Sheet panels, 3 mm thick and up to 20 kg each, cover the outside of the lift's towers. No fastener may show on them. Four of these parts on the back of each panel, or two on the smallest, hold it to the tower's posts.

Datum: the panel's back, which lies on the post's outer face. The post is a square tube, 100 deep with 8 mm walls. A 17 mm hole in the near wall lets the part in. A countersunk M6 screw comes from the far wall, straight toward the panel, and its tip ends 10 mm short of the panel's back. It pulls the panel tight against the post. Indoor use; panels come off for service. The yearly need is 560.

The part is a threaded stud for a screw that arrives from behind, so I saw it from 16 mm round S235 and weld it to the panel's back. The bar enters the 17 mm hole with 0.5 mm all round, enough for four of them welded in a jig.

Length is 24 mm. The screw's tip ends 10 mm from the panel, so 14 mm of M6 thread is engaged, more than twice the diameter. The thread is 16 mm deep and the drill's point ends about 3.5 mm from the panel. The screw can't bottom, and the hole never reaches the visible sheet.

Around the thread 5 mm of steel remains. The weld has to stay within the bar's 16 mm: a 3 mm fillet round a plain end would stand 2.5 mm too far out for the 17 mm hole, and would hold the panel about 2.5 mm off the post. So the welded end has a 3 mm chamfer at 45 degrees; the weld fills that and is dressed flush with the bar. The chamfer stops short of the drill's point.

At 560 a year, a saw, a chamfering tool and a tapping jig are all it needs.

The model, in build123d:

```python
"""Cladding boss."""

from build123d import *

PITCH = {3: 0.5, 4: 0.7, 5: 0.8, 6: 1, 8: 1.25, 10: 1.5, 12: 1.75, 16: 2, 20: 2.5}
CLAD_BOSS = (16, 24)
CLAD_BOSS_BEVEL = 3  # filled by the weld, which is dressed flush to enter the post's hole
LOW = (Align.CENTER, Align.CENTER, Align.MIN)
CUT = Mode.SUBTRACT
X, Y, Z = Vector(1, 0, 0), Vector(0, 1, 0), Vector(0, 0, 1)
WAY = {"x": X, "y": Y, "z": Z}
MIDDLE = [(0, 0)]


def spot(axis, along, u, v):
    """A point at `along` on an axis; u and v are the other two coordinates, in the order x, y, z."""
    return Vector({"x": (along, u, v), "y": (u, along, v), "z": (u, v, along)}[axis])


def aim(point, way, side=None):
    """A place whose z points along way, and whose x along side."""
    return Plane(origin=point, z_dir=way, x_dir=side or (Y if abs(Vector(way).X) > 0.9 else X)).location


def seats(axis, sign, face, points):
    """Places on a face that looks along sign * axis."""
    return [aim(spot(axis, face, *p), WAY[axis] * sign) for p in points]


def boss(axis, d, span, points=MIDDLE, mode=Mode.ADD):
    with Locations(*seats(axis, 1, min(span), points)):
        Cylinder(d / 2, abs(span[1] - span[0]), align=LOW, mode=mode)


def tapped(axis, m, face, depth, points=MIDDLE):
    """Blind threads from a face, over a core hole three pitches deeper with its drill point."""
    core, deep = m - PITCH[m], abs(depth) + 3 * PITCH[m]
    with Locations(*seats(axis, 1 if depth > 0 else -1, face, points)):
        Cylinder(m / 2, abs(depth), align=LOW, mode=CUT)
        Cylinder(core / 2, deep, align=LOW, mode=CUT)
        with Locations((0, 0, deep)):
            Cone(core / 2, 0, 0.3 * core, align=LOW, mode=CUT)


with BuildPart() as part:
    boss("z", CLAD_BOSS[0], (0, CLAD_BOSS[1]))
    chamfer(part.edges().group_by(Axis.Z)[0], CLAD_BOSS_BEVEL)
    tapped("z", 6, CLAD_BOSS[1], -16)

result = part.part
```
